In a robot's sack gripper, two air cylinders push down on the bag from above with 480 N together, through one part that spreads the force so that the bag doesn't slip during a fast swing. From the gripper's centre, four rubber mounts with M8 threads carry it at 476 mm to each end and 39 mm to each side, and the jaws' hubs leave 385 mm between them. Bags are 600 to 900 mm long and about 400 wide, the part travels 125 mm with every cycle in dust, its weight counts against the robot's payload, and 300 are needed a year.

The supports are 952 mm apart and the bag pushes in between, so stiffness comes first. The shortest bag, 600 mm, is the worst: it gives 240 × (0.476 − 0.15) = 78 N m in the middle. A flat 4 mm aluminium sheet would sag by about 80 mm. With both long edges folded up, to 30 mm overall, it sags by 2 mm, and the lips see 39 MPa.

The lips point upward, so the bag meets only the flat face and rounded bends of 6 mm inside radius. The plate is 240 mm wide, well clear of the jaws, and 990 long, which covers the longest bag and reaches past the mounts. The M8 screw heads stick out below, but at 476 mm from the centre they lie beyond the end of a 900 mm bag.

5052-H32 folds without cracking and is light. The blank is laser-cut with its four 9 mm holes, folded twice, chamfered by 0.5 mm on both faces, along the lips and across both ends, and painted. With only the lips' upper edges chamfered, the cut edges across the ends would stay sharp, and could cut a hand that fits or cleans the plate.

The model, in build123d:

```python
"""Press plate."""

from build123d import *

CENTRE = ((0, 0),)


def shifted(points, by):
    return tuple((x + by[0], y + by[1]) for x, y in points)


EDGE_BREAK = 0.5  # on cut edges that a hand meets
CLEAR = {3: 3.4, 4: 4.5, 5: 5.5, 6: 6.6, 8: 9, 10: 11, 12: 13.5, 16: 17.5, 20: 22}
FRAME_LENGTH = 1000
PRESS_BODY = 48
PRESS_GUIDES = ((0, -39), (0, 39))
PRESS_X = (FRAME_LENGTH - PRESS_BODY) / 2
PRESS_SIZE = (990, 240)
PRESS_SHEET = 4
PRESS_LIP = 26
PRESS_BEND = 6


def revolved(outline, rounds=()):
    """A body about z from (diameter, z) corners; rounds: (index of a corner, radius)."""
    with BuildPart() as body:
        with BuildSketch(Plane.XZ) as half:
            with BuildLine():
                Polyline(*[(d / 2, z) for d, z in outline], close=True)
            make_face()
            for k, radius in rounds:
                fillet(half.vertices().sort_by_distance((outline[k][0] / 2, outline[k][1], 0))[0], radius)
        revolve(axis=Axis.Z)
    return body.part


def sink(face, outline, at):
    tool = revolved([(0, 0), *((d, -depth) for d, depth in outline)])
    add([face.location * Pos(x, y) * tool for x, y in at], mode=Mode.SUBTRACT)


def bore(face, *steps, at=CENTRE, lead=0):
    """Cuts flat-bottomed steps (diameter, depth) into a face of the piece being built; lead chamfers the mouth."""
    outline = [(d, z) for (d, depth), since in zip(steps, [lead, *(z for _, z in steps)]) for z in (since, depth)]
    sink(face, [(steps[0][0] + 2 * lead, 0)] * bool(lead) + outline + [(0, steps[-1][1])], at)


PRESS_PLATE_HOLES = shifted(PRESS_GUIDES, (PRESS_X, 0)) + shifted(PRESS_GUIDES, (-PRESS_X, 0))

length, half = PRESS_SIZE[0], PRESS_SIZE[1] / 2
with BuildPart() as plate:
    with BuildSketch(Plane.YZ):
        for size, mode in ((PRESS_SHEET, Mode.ADD), (0, Mode.SUBTRACT)):
            with Locations((0, -size)):
                RectangleRounded(2 * (half - PRESS_SHEET + size), 3 * PRESS_LIP, PRESS_BEND + size, align=(Align.CENTER, Align.MIN), mode=mode)
        Rectangle(3 * half, 2 * PRESS_LIP, mode=Mode.INTERSECT)
    extrude(amount=length / 2, both=True)
    ends, lips = plate.edges().group_by(Axis.X), plate.edges().group_by(Axis.Z)[-1].filter_by(Axis.X)
    chamfer(ends[0] + ends[-1] + lips, EDGE_BREAK)  # the blank's whole outline, on both faces
    bore(Plane.XY, (CLEAR[8], PRESS_SHEET), at=PRESS_PLATE_HOLES)

result = plate.part
```
